In the base joint of a robot, a motor pinion with 26 teeth of module 2.5, 160 mm off the joint's axis, has to drive the hollow input shaft of a reducer at about 730 rpm with up to 176 N m. Taking the shaft's end face as datum, the shaft offers a 130 mm flange, an 82 mm spigot 4 mm high and six M6 threads on a 114 mm circle; a 90 x 115 x 13 mm ball bearing that steadies the assembly starts 27 mm above that face, the gear case's roof is 26 mm above it, and a still cable tube of 65 mm diameter runs through the middle. The teeth run in grease, and 200 sets are built a year.

Centre distance and pinion settle the teeth: 2 x 160 / 2.5 - 26 = 102, a reduction of 3.92. The tip diameter is 260 mm.

At 176 N m the tooth force is 176 / 0.1275 m = 1.4 kN. On a face 22 mm wide that bends the teeth with about 60 MPa, which is low, so wear decides the material: 16MnCr5, turned, hobbed, case-hardened and ground. Each tooth is thinned by 0.1 mm for backlash. The 22 mm face also stays 4 mm under the roof.

Gear and bearing journal are one piece, so both are ground true to the same 82 mm recess that sits on the shaft's spigot. The journal runs from 27 to 40 mm and is a light press fit in the bearing. A 68 mm bore clears the cable tube by 1.5 mm all round.

The six screw heads are sunk 12 mm into the face. Four 8 mm holes take a puller.

The part in CadQuery (millimetres):

```python
"""J1 centre gear."""

import math
import cadquery as cq

LEAD_IN = 0.8
GRIP = 0.012  # k5, under the inner ring of a ball bearing; its outer ring slides in an H7 seat
TOOLING_D = 8  # holes for a puller
CLEARANCE = 6.6
COUNTERBORE = 11

hollow = 65  # the bore for a guard tube

# Centre gear ahead of a hollow reducer
module = 2.5
wheel = 102
width = 22
spigot = 82
pcd, count = 114, 6
bearing = (90, 115, 13)  # bore, outside, width
bearing_at = 27  # from the wheel's mounting face
BACKLASH = 0.04  # modules, off each wheel's teeth


def polar(r, degrees):
    return (r * math.cos(math.radians(degrees)), r * math.sin(math.radians(degrees)))


def involute(module, teeth, backlash):
    """Half the angle that a tooth takes up, as a function of the radius, and the base radius."""
    pitch, pressure = module * teeth / 2, math.radians(20)
    base = pitch * math.cos(pressure)
    unrolled = lambda a: math.tan(a) - a
    return lambda r: math.degrees((math.pi * module / 2 - backlash) / (2 * pitch) + unrolled(pressure) - unrolled(math.acos(min(base / r, 1)))), base


def gear_outline(workplane, module, teeth, backlash):
    """Involute teeth, the first on +X."""
    half, base = involute(module, teeth, backlash)
    tip, root, step = module * (teeth / 2 + 1), module * (teeth / 2 - 1.25), 360 / teeth
    low = max(base, root + 0.08 * module)
    middle = (low + tip) / 2
    outline = workplane.moveTo(*polar(low, -half(low)))
    for a in (k * step for k in range(teeth)):
        outline = (
            outline
            .threePointArc(polar(middle, a - half(middle)), polar(tip, a - half(tip)))
            .threePointArc(polar(tip, a), polar(tip, a + half(tip)))
            .threePointArc(polar(middle, a + half(middle)), polar(low, a + half(low)))
            .threePointArc(polar(root, a + step / 2), polar(low, a + step - half(low)))
        )
    return outline.close()


tip, journal, inner = module * (wheel / 2 + 1), (bearing[0] + GRIP) / 2, hollow / 2 + 1.5
end = bearing_at + bearing[2]

gear = (
    cq.Workplane("XZ")
    .polyline([
        (tip - 0.5, 0),
        (tip, 0.5),
        (tip, width - 0.5),
        (tip - 0.5, width),
        (journal + 2, width),
        (journal + 2, bearing_at),
        (journal, bearing_at),
        (journal, end - LEAD_IN),
        (journal - LEAD_IN, end),
        (inner + 0.5, end),
        (inner, end - 0.5),
        (inner, 5),
        (spigot / 2, 5),
        (spigot / 2, 0.5),
        (spigot / 2 + 0.5, 0),
    ])
    .close()
    .revolve(360, (0, 0), (0, 1))
)

wheel_face = cq.Workplane("XY", origin=(0, 0, width))
gear = (
    gear
    .copyWorkplane(wheel_face)
    .polarArray(pcd / 2, 0, 360, count)
    .cboreHole(CLEARANCE, COUNTERBORE, width - 10)
    .copyWorkplane(wheel_face)
    .polarArray(0.8 * module * wheel / 2, 45, 360, 4)
    .hole(TOOLING_D)
)

gaps = gear_outline(cq.Workplane("XY").circle(tip + 5), module, wheel, BACKLASH * module).extrude(width)

result = gear.cut(gaps)
```
